Battery door for a toy transmitter, which takes a 9 V block of 37 g. By the toy rules it must need a tool, and the screw must stay with the door.

Datum: middle of the transmitter, x across, y up, z to the front. The battery box ends at z −25.2 in a flat rim, ±27.4 mm wide outside and ±26.2 inside. The opening runs from y −35.6 to −5.8, and the block's back lies at z −24.9. In the lower wall, 1.3 mm thick there, are two slots at x ±11.8 to ±18.2, z −24 to −22.6. A threaded M2.5 insert sits at (0, −1.4), above the box, with a slot in front of it that lets a loose screw move 1.5 mm upward. The screw has a neck and a retaining washer, 4.5 x 0.5 mm.

It will be dropped. 60,000 a year.

One screw can only hold the top edge, so the bottom edge gets two hooks. They are 6 mm wide and reach 1.1 mm into the slots of the lower wall. The door is set on 1.5 mm high and slid down until they engage. The screw, already in its slot, moves along and then locks the slide.

The plate is 2 mm thick and lies on three sides of the rim, 0.3 mm behind the block, so a dropped transmitter throws the battery against the whole plate and not against one point. A tongue 7.2 mm wide carries the screw above the box.

The screw's hole is 2.7 mm, with a recess 4.6 mm wide and 0.55 mm deep on the inside. The washer sits in it flush, and the door still closes flat.

ABS matches the case. The hooks point outward past the plate's edge, so the mould's two halves form them without a slide.

The model, in CadQuery:

```python
"""Transmitter door."""

import math
import cadquery as cq

WALL = 1.6
DRAFT = 1.0
PLAY = 0.2
DOOR_THICK = 2
DOOR_THREAD = 2.5
KEEPER = (4.5, 0.5)
BATTERY_BOX = (27.6, -37, -4.4)
BATTERY_BACK = -25.2
TX_DOOR_SCREW = (0, -1.4)
HATCH_HOOKS = (12, 18)


def tan(degrees):
    return math.tan(math.radians(degrees))


half, y0, y1 = BATTERY_BOX
y, edge = TX_DOOR_SCREW[1], y0 + WALL + 0.1


def outline(plane, inset=0.0):
    """The door's closed outline with its screw tab, moved inward by inset."""
    side, neck = half - 0.2 - inset, 3.6 - inset
    low, high, top = edge + inset, y1 - 0.2 - inset, y + 4 - inset
    r1, r2, r3 = 1 - inset, 2.3 - inset, 2 - inset
    m = 1 - math.sqrt(0.5)
    return (
        plane.moveTo(side - r1, low)
        .threePointArc((side - m * r1, low + m * r1), (side, low + r1))
        .lineTo(side, high - r2)
        .threePointArc((side - m * r2, high - m * r2), (side - r2, high))
        .lineTo(neck, high)
        .lineTo(neck, top - r3)
        .threePointArc((neck - m * r3, top - m * r3), (neck - r3, top))
        .lineTo(-neck + r3, top)
        .threePointArc((-neck + m * r3, top - m * r3), (-neck, top - r3))
        .lineTo(-neck, high)
        .lineTo(-side + r2, high)
        .threePointArc((-side + m * r2, high - m * r2), (-side, high - r2))
        .lineTo(-side, low + r1)
        .threePointArc((-side + m * r1, low + m * r1), (-side + r1, low))
        .close()
    )


door = outline(cq.Workplane("XY", origin=(0, 0, BATTERY_BACK)))
door = outline(door.workplane(offset=-DOOR_THICK), DOOR_THICK * tan(DRAFT)).loft(ruled=True)

hook = (
    cq.Workplane("YZ", origin=(HATCH_HOOKS[0], 0, 0))
    .polyline([
        (edge + 1.2, BATTERY_BACK - 0.5),
        (edge, BATTERY_BACK - 0.5),
        (edge, BATTERY_BACK + 1.3),
        (edge - 1.4, BATTERY_BACK + 1.3),
        (edge - 1.4, BATTERY_BACK + 2.5),
        (edge + 1.2, BATTERY_BACK + 2.5),
    ])
    .close()
    .extrude(HATCH_HOOKS[1] - HATCH_HOOKS[0])
)
door = door.union(hook).union(hook.mirror("YZ"))

result = (
    door.copyWorkplane(cq.Workplane("XY", origin=(0, 0, BATTERY_BACK)))
    .pushPoints([TX_DOOR_SCREW])
    .cboreHole(DOOR_THREAD + PLAY, KEEPER[0] + 0.1, KEEPER[1] + 0.05)
)
```
